- Houses a three-pole 600 V, 40 A motor switch on a rail; separates the poles and contains their arcs.
- Datum: knob axis at the panel; x across, y up, z outwards. Poles at x = 0 and ±15.8 mm.
- Rail: EN 60715, 35 x 7.5, lip fronts at z 7.5. A separate latch grips the lower lip.
- Six fixed contacts, strip 6 x 1.9: lie on z 9.5, rise at y ±17, leave at z 21.
- Six steel arc plates, 10.6 wide, 9 high, 0.91 thick, at y ±13.8 from z 13.3.
- Terminal cages 9.6 wide at y ±24, dropping to z 14. Wires to 8 AWG enter at both ends; fingers must not reach the cages.
- Contact carrier: slides along z on two 8 mm cups at x ±15.8, reaching down to z 3.8.
- Front cover seats at z 42.5. Arc gas must not leave there. Two 2.2 x 9.5 tapping screws hold it, at x -7.9, y 15.4 and at x 7.9, y -15.4.
- Lift cam: turns about the knob axis and pushes the carrier towards the panel. Disc 29 across, z 40.6 to 42.3; hub and ribs 24.6 across, down to z 30.4.
- Auxiliary switch: window 18 x 4.5 at z 28.1 in each flank.
- 20,000 a year.

The body must insulate, survive arcs and hook onto a rail, so I mould it in flame-retardant PA6-GF30. Three chambers 13.8 mm wide open to the front, where one core forms them and all contacts go in; 2 mm partitions remain.

A 2 mm floor separates the contacts from the rail. The carrier's cups travel deeper than that floor, so they run in studs that reach into the rail's trough, down to z 1.3.

Two hooks, 4 mm wide, sit at the flanks and reach 1.8 mm behind the upper lip. The middle of the lower edge is left open for the latch.

Grooves for the arc plates are 10.52 mm wide, a press fit of 0.08 mm. Slits above the contact strips lead gas into the terminal pockets and out through louvres in the end faces. Wire entries of 6.6 x 6 mm have collars out to y ±32.8, which lengthen a finger's way to the cages. Slides in the mould form flanks and ends.

The part in CadQuery (millimetres):

```python
"""Switch body."""

import cadquery as cq

PITCH, WALL, DRAFT = 15.8, 2, 0.6
POLES = (-PITCH, 0, PITCH)
STUDS = (-PITCH, PITCH)
BAY = PITCH - WALL
BOTH = (1, -1)
WIDTH, END_Y, FIN_Y, FIN_Z, RIM_Z = 50.5, 30, 33, 30, 42.5
BACK_Z = 0.6  # the back clears the panel, so that the foot can tilt on and off the rail
RAIL_Z, RAIL_Y, RAIL_SLOT, HEEL_Y = 7.5, 17.75, 1.3, 19  # DIN foot for the EN 60715 35 x 7.5 rail
HOOK_Y, HOOK_Z, HOOK_W = 15.7, 5.3, 4  # a hook at each flank; the latch grips the other lip in the middle
FLOOR_Z, LIP_Z = RAIL_Z + WALL, RAIL_Z - RAIL_SLOT
STUD_D, STUD_Z = 13.4, 1.3
WINDOW_L, WINDOW_H, WINDOW_Z = 18, 4.5, 28.1
GROOVE_Y, GROOVE_W, GROOVE_Z, GROOVE_DEPTH = 13, 5.2, 21.5, 2
CHAMBER_Y, POCKET_Y, POCKET_Z, NOTCH_W = 18.3, (19.6, 28.4), 11.3, 6.7  # arc chambers and terminal pockets
CASE_SCREWS = ((-PITCH / 2, 15.4), (PITCH / 2, -15.4))
STRIP_Z = 21
ENTRY_W, ENTRY_Z, COLLAR_Y = 6.6, (15.6, 21.6), 32.8  # the switch's wire entries keep a finger 3 mm from live metal
CONTACT_R = 1.6
RISER_Y = 17
GAP = 3.3
WIPE = 0.9
STROKE = GAP + WIPE
PIP_D = 3.2
CARRIER_T = 6
BAR_Z = (26.1, 30.1)
FLAG_L = 19
CUP_D = 8
PLATE_T = 0.91
PLATE_W = 10.6
PLATE_H = 9
PLATE_Y = 13.8
PLATE_Z = 13.3
VENT_W, VENT_Z, LOUVRE_W, LOUVRE_Z = 11, STRIP_Z + WALL, 9, (POCKET_Z, POCKET_Z + 1.5)
CAM_R = 14.5
CAM_Z = (40.6, 42.3)
RIB_R = 12.3
LAND_Z = 34.8
LATCH_W = 10
LATCH_WING_W, LATCH_WING_Y, LATCH_WING_Z, LATCH_WINDOW_Y, LATCH_SPRING_Z = 14, -21, 4.5, (-28.3, -20.3), 7.4
LATCH_SPRING = (0.4, 4, 6, 11, LATCH_WINDOW_Y[1] - LATCH_WINDOW_Y[0])


def pad(width, y, z, xs=(0,), ends=(1,), taper=DRAFT, r=0):
    """Drafted pads or pockets from y[0] to y[1], one at each of xs, at one end or both; r rounds their corners."""
    spots = [(x, end * sum(y) / 2) for x in xs for end in ends]
    outline = (
        cq.Workplane("XY", origin=(0, 0, z[0]))
        .pushPoints(spots)
        .rect(width - 2 * r, abs(y[1] - y[0]) - 2 * r)
    )
    if r:
        outline = outline.offset2D(r)
    return outline.extrude(z[1] - z[0], taper=taper)


def post(d, spots, z):
    """Drafted round posts or holes."""
    return (
        cq.Workplane("XY", origin=(0, 0, z[0]))
        .pushPoints(list(spots))
        .circle(d / 2)
        .extrude(z[1] - z[0], taper=DRAFT)
    )


def lengthwise(width, z, y, taper=DRAFT):
    """Pads or openings in an end face, one a pole, from y[0] to y[1]."""
    return (
        cq.Workplane(cq.Plane((0, y[0], sum(z) / 2), (1, 0, 0), (0, y[1] - y[0], 0)))
        .pushPoints([(x, 0) for x in POLES])
        .rect(width, z[1] - z[0])
        .extrude(abs(y[1] - y[0]), taper=taper)
    )


body = (
    cq.Workplane("YZ")
    .polyline([
        (-END_Y, RIM_Z), (END_Y, RIM_Z), (END_Y, FIN_Z + 3), (FIN_Y, FIN_Z), (FIN_Y, BACK_Z + 1.5), (23, BACK_Z),
        (HOOK_Y + 0.1, BACK_Z), (HOOK_Y, HOOK_Z), (HOOK_Y + 0.6, LIP_Z), (RAIL_Y, LIP_Z), (RAIL_Y, RAIL_Z), (-HEEL_Y, RAIL_Z),
        (-HEEL_Y - 0.1, BACK_Z), (-26, BACK_Z), (-FIN_Y, BACK_Z + 1.6), (-FIN_Y, FIN_Z), (-END_Y, FIN_Z + 3),
    ])
    .close()
    .extrude(WIDTH / 2, both=True)
    .edges("|X")
    .filter(lambda e: e.Center().z < 3 or FIN_Z - 1 < e.Center().z < RIM_Z - 1)
    .fillet(1)
)
body = body.cut(pad(WIDTH - 2 * HOOK_W, (HOOK_Y - 1, RAIL_Y + 0.15), (0, RAIL_Z)))
body = body.cut(pad(BAY, (END_Y, FIN_Y + 1), (0, RIM_Z), POLES, BOTH, taper=0))  # leaves barriers between the wires

# Arc chambers and terminal pockets
body = body.cut(pad(BAY, (-CHAMBER_Y, CHAMBER_Y), (RIM_Z, FLOOR_Z), POLES, r=0.8))
body = body.cut(pad(BAY, POCKET_Y, (RIM_Z, POCKET_Z), POLES, BOTH, r=1))
body = body.cut(pad(NOTCH_W, (CHAMBER_Y - 1, POCKET_Y[0] + 1), (RIM_Z, STRIP_Z), POLES, BOTH))
saddles = body.edges("|X").filter(
    lambda e: abs(e.Center().z - STRIP_Z) < 0.01 and abs(e.Center().y) < CHAMBER_Y
)  # they take the screwdriver's push
body = saddles.fillet(CONTACT_R)
body = body.cut(pad(VENT_W, (CHAMBER_Y - 1, POCKET_Y[0] + 1), (RIM_Z, VENT_Z), POLES, BOTH))
body = body.union(
    pad(3.4, (PLATE_Y - 1.6, RISER_Y - 1.05), (FLOOR_Z, STRIP_Z - 1), [x + s * 5.2 for x in POLES for s in BOTH], BOTH)
)  # hold the contacts' wings and the arc plates
body = body.union(post(5.3, CASE_SCREWS, (FLOOR_Z, RIM_Z)))
body = body.cut(post(1.95, CASE_SCREWS, (RIM_Z, RIM_Z - 10)))
body = body.cut(
    pad(PLATE_W - 0.08, (PLATE_Y - PLATE_T / 2, PLATE_Y + PLATE_T / 2), (PLATE_Z + PLATE_H, PLATE_Z), POLES, BOTH, taper=0)
)

# Collars round the wire entries, and a louvre behind each
for end in BOTH:
    body = (
        body.union(lengthwise(ENTRY_W + 3.2, (ENTRY_Z[0] - 1.7, ENTRY_Z[1] + 1.7), (end * END_Y, end * COLLAR_Y)))
        .cut(lengthwise(ENTRY_W, ENTRY_Z, (end * COLLAR_Y, end * (POCKET_Y[1] - 0.5))))
        .cut(lengthwise(LOUVRE_W, LOUVRE_Z, (end * END_Y, end * (POCKET_Y[1] - 0.5)), taper=0))
    )

# Guides for carrier and cam
sides = [s * (WIDTH / 2 - 2.6) for s in BOTH]
body = body.union(pad(3.6, (FLAG_L / 2 + 0.5, RISER_Y - 1.2), (FLOOR_Z, GROOVE_Z + WALL), sides, BOTH))
body = body.union(pad(3.8, (FLAG_L / 2 + 0.1, FLAG_L / 2 + 1.9), (FLOOR_Z, LAND_Z + 2), sides, BOTH))
body = body.cut(pad(2 * PITCH, (-CARRIER_T / 2 - 0.45, CARRIER_T / 2 + 0.45), (RIM_Z, BAR_Z[0] - STROKE - 0.7)))
body = body.cut(post(2 * RIB_R + 1, [(0, 0)], (RIM_Z, BAR_Z[1])))
body = body.cut(post(2 * CAM_R + 0.4, [(0, 0)], (RIM_Z, CAM_Z[0] - 0.15)))

# Rear studs reach into the rail's trough; the outer two hold the return springs and guide the carrier's cups
body = body.union(post(STUD_D, [(x, 0) for x in POLES], (RAIL_Z, STUD_Z)))
body = (
    body.edges("%CIRCLE")
    .filter(lambda e: abs(e.Center().z - STUD_Z) < 0.01 and abs(e.Center().y) < 7)
    .fillet(0.6)
)
body = body.cut(post(CUP_D + 0.5, [(x, 0) for x in POLES], (FLOOR_Z, STUD_Z + WALL)))
body = body.union(post(PIP_D, [(x, 0) for x in STUDS], (STUD_Z + WALL, STUD_Z + WALL + 3)))

# Cored back and latch guide
body = body.cut(pad(BAY, (POCKET_Y[0] + 0.3, POCKET_Y[1] - 0.4), (0, POCKET_Z - WALL), POLES, r=1))
body = body.cut(pad(BAY, (-POCKET_Y[1] + 0.4, -HEEL_Y - WALL), (0, POCKET_Z - WALL), STUDS, r=1))
ramp = (
    cq.Workplane("YZ")
    .polyline([(-RAIL_Y, RAIL_Z), (-RAIL_Y, RAIL_Z - 0.8), (-HEEL_Y - 0.4, 4.2), (-HEEL_Y - 0.4, RAIL_Z)])
    .close()
    .extrude(BAY / 2, both=True)
)
for x in STUDS:
    body = body.union(ramp.translate((x, 0, 0)))  # ramps lead the rail's lower edge to its seat
body = body.cut(pad(LATCH_W + 0.5, (-FIN_Y - 1, -RAIL_Y), (0, RAIL_Z)))
body = body.cut(pad(LATCH_WING_W + 0.4, (-FIN_Y - 1, LATCH_WING_Y), (LATCH_WING_Z - 0.15, RAIL_Z), taper=0))
body = body.cut(
    pad(LATCH_SPRING[1] + 0.3, LATCH_WINDOW_Y, (RAIL_Z, LATCH_SPRING_Z + LATCH_SPRING[1] / 2 + 0.1), taper=0)
)

# Window and grooves for an auxiliary switch on either side
for s in BOTH:
    flank = cq.Plane((s * WIDTH / 2, 0, 0), (0, -s, 0), (-s, 0, 0))
    window = cq.Workplane(flank).center(0, WINDOW_Z).rect(WINDOW_L, WINDOW_H).extrude(3)
    grooves = (
        cq.Workplane(flank)
        .pushPoints([(y, (GROOVE_Z + RAIL_Z - 1) / 2) for y in (-GROOVE_Y, GROOVE_Y)])
        .rect(GROOVE_W, GROOVE_Z - RAIL_Z + 1)
        .extrude(GROOVE_DEPTH, taper=18)
    )
    body = body.cut(window).cut(grooves)

result = body
```
